- Rear shell of a hand-held golf trolley remote; 3,000 a year.
- Datum: upper face of the circuit board, at the middle of the case; z toward the keys, y toward the top.
- Front shell: 100 mm long; 54 mm wide at the top, 47 at the waist, 51.6 at the bottom, corner radius 9. Its rim, 1.05 mm thick, hangs down to z = −1.5 outside this part.
- Board: 42 × 93 × 1.6 mm, to be supported from below at its screws.
- Under the board: a holder with two AAA cells, up to 14 mm deep.
- Screws: two 2.2 × 9.5 mm tapping screws from the back at (0, 42.5) and (0, −41). They bite in the front shell between z = 0 and 5; heads 4.2 mm across.
- Lanyard: 2 mm cord at the top end.
- Splashes, sun, drops onto grass.

The shell follows the front's outline and must shed splashes. An inner rim rises to z = 0 behind the front's edge, with 0.1 mm play, so water meets a lap and not an open joint.

ASA stands sunlight without paint. Walls are 2.2 mm, and the back lies at z = −18.4, which leaves 14.6 mm under the board for the cells. Its outer edge is rounded to 3 mm for the hand.

Two 8.4 mm pillars rise to the board's underside and support it at its screws. Each is hollow from the back down to a seat at z = −5. From there the 9.5 mm screw passes the pillar and board and reaches 4.5 mm into the front, short of the hole's end. Changing cells therefore takes a screwdriver.

A 3 mm thick tab at the top has a 2.6 mm hole for the cord. Everything draws square to the seam, so the mould needs no side cores.

CAD program (build123d, mm):

```python
"""Remote back."""

from math import radians, tan
from build123d import *

DRAFT = 1
REMOTE = (54, 100)
REMOTE_WAIST = 2.5
REMOTE_TAPER = 1.2
REMOTE_WALL = 2.2
REMOTE_BACK = 18.4
REMOTE_SCREWS = [(0, 42.5), (0, -41)]
REMOTE_LIP = (1.05, 1.5, 0.1)
REMOTE_BOARD = (42, 93, 1.6)
REMOTE_EYE = 54
CUT = Mode.SUBTRACT
BOTH = (1, -1)


def post(d, z0, z1, draft=DRAFT, at=(0, 0)):
    """A drafted boss or core pin, d across at z0 and narrowing toward z1."""
    height = abs(z1 - z0)
    return Solid.make_cone(d / 2, d / 2 - height * tan(radians(draft)), height, Plane((*at, z0), (1, 0, 0), (0, 0, z1 - z0)))


def slab(width, length, z0, z1, draft=DRAFT, at=(0, 0), radius=0):
    """A drafted rib or pocket, of that size at z0 and narrowing toward z1."""
    with BuildPart() as block:
        for z, lean in ((z0, 0), (z1, abs(z1 - z0) * tan(radians(draft)))):
            with BuildSketch(Plane.XY.offset(z)), Locations(at):
                if radius:
                    RectangleRounded(width - 2 * lean, length - 2 * lean, radius - lean)
                else:
                    Rectangle(width - 2 * lean, length - 2 * lean)
        loft(ruled=True)
    return block.part


def remote_plan(inset, z):
    width, length = REMOTE[0] / 2 - inset, REMOTE[1] / 2 - inset
    with BuildSketch(Plane.XY.offset(z)) as plan:
        with BuildLine():
            for side in BOTH:
                ThreePointArc((side * width, length), (side * (width - REMOTE_WAIST - 1), 0), (side * (width - REMOTE_TAPER), -length))
            Line((width, length), (-width, length))
            Line((width - REMOTE_TAPER, -length), (REMOTE_TAPER - width, -length))
        make_face()
        fillet(plan.vertices(), 9 - inset)
    return plan.sketch


def remote_slab(inset, z0, z1, draft=DRAFT):
    with BuildPart() as body:
        loft([remote_plan(inset, z0), remote_plan(inset + abs(z1 - z0) * tan(radians(draft)), z1)], ruled=True)
    return body.part


def remote_body(depth, inset=0):
    with BuildPart() as body:
        add(remote_slab(inset, 0, depth))
        fillet(body.faces().sort_by(Axis.Z)[-1 if depth > 0 else 0].edges(), 3 - inset)
    return body.part


REMOTE_SINK, REMOTE_SEAM = REMOTE_BOARD[2] + 3.4, -REMOTE_LIP[1] - REMOTE_LIP[2]


def remote_room():
    """The hollow for the cells, round two screw wells"""
    return remote_body(REMOTE_WALL - REMOTE_BACK, REMOTE_WALL) - [post(8.4, -REMOTE_BACK, -REMOTE_BOARD[2], at=at) for at in REMOTE_SCREWS]


with BuildPart() as shell:
    add(slab(10, 12, REMOTE_SEAM, REMOTE_SEAM - 3, at=(0, REMOTE_EYE - 2), radius=4))
    add(remote_slab(REMOTE_LIP[0] + REMOTE_LIP[2] - 0.03, REMOTE_SEAM, 0))
    add(Pos(0, 0, REMOTE_SEAM) * remote_body(-REMOTE_BACK - REMOTE_SEAM))
    add(remote_room(), mode=CUT)
    add([post(5.2, -REMOTE_BACK, -REMOTE_SINK, at=at) for at in REMOTE_SCREWS], mode=CUT)
    with Locations(*REMOTE_SCREWS, (0, REMOTE_EYE)):
        Cylinder(1.3, 3 * REMOTE_BACK, mode=CUT)

result = shell.part
```
